This plate closes the rear of a drone's pod and carries its cruise drive. Datum: the pod's centreline at the wing's chord plane.

The pod's shells are glued round the edge. Their inside is 258 mm wide at the datum's height and reaches 85 up and 135 down. The motor stands aft on four M4 standoffs, on a 56 mm square centred 51 below the datum. A heat sink hangs aft on two M4 screws, 28 to each side and 113 down. The tail cowl has 3 mm lugs for 2.9 × 9.5 tapping screws, at 72 aside and 40 up, and at 80 aside and 70 down. The drive's supply leads, with a 20 × 9 plug, pass 62 to the left and 51 down.

Loads: 100 N of thrust forward, 3.2 N m of torque, and 3.5 N m from the drive's weight at 4 g. Dry, -10 to 40 °C. 100 a year.

The loads are small but arrive at points, so a flat plywood plate does the job, laser-cut with all its holes in one pass. The drive's weight pulls 3.5 / 0.056 / 2 = 31 N on each upper standoff. Torque adds 3.2 / (4 × 0.0396) = 20 N sideways, and thrust only presses the standoffs against the plate.

The thickness is 6 mm. A cowl screw has 6.5 mm left after its lug, so its tip comes 0.5 mm out of the plate, and about 4 mm of full thread bites in a 2.3 mm pilot hole. The M4 screws pass 4.5 mm holes.

A 38 mm opening lets the leads through with their plug on, and the right side has the same opening. Above the motor a 104 × 66 window with R22 corners, and a 44 mm hole to each side of it, take out about 57 cm³ of wood. About 18 mm remains between window and side holes, and the four standoffs keep solid plate around them. A 36 mm hole lies on the motor's axis.

The part in FreeCAD (millimetres):

```python
"""Firewall. The origin is the datum, on the plate's rear face; in the finished part y runs up and z forward."""

import math
import FreeCAD as App
import Part
from FreeCAD import Vector

WING_Z = 446  # chord plane of the centre wing, where the pod's shells part
SEAM_X = 450
BOOM_Z = 395
BOND = 0.18  # glue line between two half shells
GLUE = 0.15  # glue line between a skin and what lies in it
THICK_PLY = 6
CLEAR = {3: 3.4, 4: 4.5, 5: 5.5}  # clearance holes
PILOT = 2.3
PANEL, ROOT_CHORD, TIP_CHORD = 1290, 330, 180
HINGE_Y = 148
HINGE_SHARE = 0.75
UPPER, UPPER_CREST, LOWER, LOWER_CREST = 0.084, 0.33, 0.04, 0.25  # aerofoil, in shares of the chord
POD = [
    (0, -895, 545, 148, -330, 169, -160),
    (28, -868, 535, 146, -330, 169, -160),
    (58, -815, 480, 133, -315, 156, -165),
    (91, -725, 380, 112, -285, 133, -170),
    (120, -610, 290, 88, -240, 104, -170),
    (139, -490, 252, 66, -185, 74, -170),
    (154, -385, 238, 54, -130, 46, -165),
    (191, -290, 233, 43, -85, 29, -140),
    (266, -210, 231, 35, -45, 20, -98),
    (358, -149, 231, 30, -16, 15.5, -55)]
FIREWALL_Y = 270
STANDOFF_PITCH = 56
COWL_SCREWS = ((72, 40), (80, -70))
SINK = (64, 52, 39)
SINK_Z = -109
SINK_BOSS = 8
CRUISE_WAY = (62, 38)
PUSHER_Z = BOOM_Z - WING_Z


def wing_row(x):
    chord = ROOT_CHORD + (TIP_CHORD - ROOT_CHORD) * x / PANEL
    lead = HINGE_Y - HINGE_SHARE * chord
    return x, lead, lead + chord, UPPER * chord, lead + UPPER_CREST * chord, LOWER * chord, lead + LOWER_CREST * chord


def faired(rows, u, mirrored=False):
    """The row at u on the cubic B-spline that the rows control, as a batten would fair them."""
    k = max(min(int(u), len(rows) - 2), 0)
    t = u - k
    beyond = lambda a, b: [2 * q - p for p, q in zip(a, b)]
    before = rows[k - 1] if k else (-rows[1][0], *rows[1][1:]) if mirrored else beyond(rows[1], rows[0])
    after = rows[k + 2] if k + 2 < len(rows) else beyond(*rows[-2:])
    weights = ((1 - t) ** 3, 3 * t ** 3 - 6 * t * t + 4, -3 * t ** 3 + 3 * t * t + 3 * t + 1, t ** 3)
    return [sum(w * v for w, v in zip(weights, column)) / 6 for column in zip(before, rows[k], rows[k + 1], after)]


def pod_station(u):
    """The pod's section at u, which runs from -len(POD) at the left seam to len(POD) at the right one."""
    x, *rest = faired([*POD, (SEAM_X, *wing_row(0)[1:])], abs(u), mirrored=True)
    return (math.copysign(x, u), *rest)


def where(inside, low, high):
    """The last value from low toward high at which inside() holds."""
    for _ in range(36):
        middle = (low + high) / 2
        low, high = (middle, high) if inside(middle) else (low, middle)
    return low


def pod_row(x):
    return pod_station(math.copysign(where(lambda u: pod_station(u)[0] < abs(x), 0, len(POD) + 1), x))


def rise(row, y, side):
    """How far the skin's inside stands off the chord plane, above (side 1) or below (side -1)."""
    height, crest = row[3:5] if side > 0 else row[5:7]
    v, c = ((q - row[1]) / (row[2] - row[1]) for q in (y, crest))
    return BOND / 2 + (height * (v / c) ** 0.5 * ((1 - v) / (1 - c)) ** (0.5 * (1 - c) / c) if 0 < v < 1 else 0)


def normal(rows, x, y, side):
    slope = lambda dx, dy: (rise(rows(x + dx), y + dy, side) - rise(rows(x - dx), y - dy, side)) / 0.1
    return Vector(-slope(0.05, 0), -slope(0, 0.05), side).normalize()


def level(rows, x, y, side, off=-GLUE):
    """z of the surface that lies off outside the skin's inside."""
    return side * (rise(rows(x), y, side) + off / abs(normal(rows, x, y, side).z))


def curve(points):
    spline = Part.BSplineCurve()
    spline.interpolate(Points=[Vector(x, y, 0) for x, y in points],
                       Parameters=[float(k) for k in range(len(points))])
    return spline.toShape()


def loop(*runs):
    """A closed outline: a curve through each run of points, and straight lines from run to run."""
    edges = []
    for run, following in zip(runs, [*runs[1:], runs[0]]):
        edges.append(curve(run))
        edges.append(Part.LineSegment(Vector(*run[-1], 0), Vector(*following[0], 0)).toShape())
    return Part.Wire(edges)


def frame_line(y, thickness, side, half):
    """(x, z) across the pod, along the inside of one shell, for a frame whose rear face lies at y."""
    least = lambda x: min(side * level(pod_row, x, q, side) for q in (y - thickness, y))
    shares = [math.sin(math.pi * k / 28) for k in range(-14, 15)]  # the steps close up where the shell turns down to its rim
    return [(half * share, side * least(half * share)) for share in shares]


def beam(y, thickness, z):
    """Half the pod's inner width at height z."""
    side = 1 if z > 0 else -1
    return where(lambda x: min(rise(pod_row(x), q, side) for q in (y - thickness, y)) > abs(z), 0, SEAM_X)


SINK_SCREWS = [(s * (SINK[0] - SINK_BOSS) / 2, -SINK_BOSS / 2) for s in (-1, 1)]


def whole_frame(y, thickness, half):
    return Part.Face(loop(frame_line(y, thickness, -1, half), frame_line(y, thickness, 1, half)[::-1]))


def hole(x, y, radius):
    return Part.makeCylinder(radius, THICK_PLY + 2, Vector(x, y, -1))


wall = whole_frame(FIREWALL_Y, THICK_PLY, beam(FIREWALL_Y, THICK_PLY, 3)).extrude(Vector(0, 0, THICK_PLY))

holes = [hole(0, PUSHER_Z, 18)]
holes += [hole(i * STANDOFF_PITCH / 2, PUSHER_Z + j * STANDOFF_PITCH / 2, CLEAR[4] / 2)
          for i in (-1, 1) for j in (-1, 1)]
holes += [hole(s * CRUISE_WAY[0], PUSHER_Z, CRUISE_WAY[1] / 2) for s in (-1, 1)]

window = Part.makeBox(104, 66, THICK_PLY + 2, Vector(-52, 32 - 33, -1))
upright = [e for e in window.Edges if e.BoundBox.ZLength > THICK_PLY]
holes.append(window.makeFillet(22, upright))

holes += [hole(x, -2, 22) for x in (-88, 88)]
holes += [hole(x, SINK_Z + z, CLEAR[4] / 2) for x, z in SINK_SCREWS]
holes += [hole(s * x, z, PILOT / 2) for x, z in COWL_SCREWS for s in (-1, 1)]

result = wall.cut(holes)
Part.show(result)
```
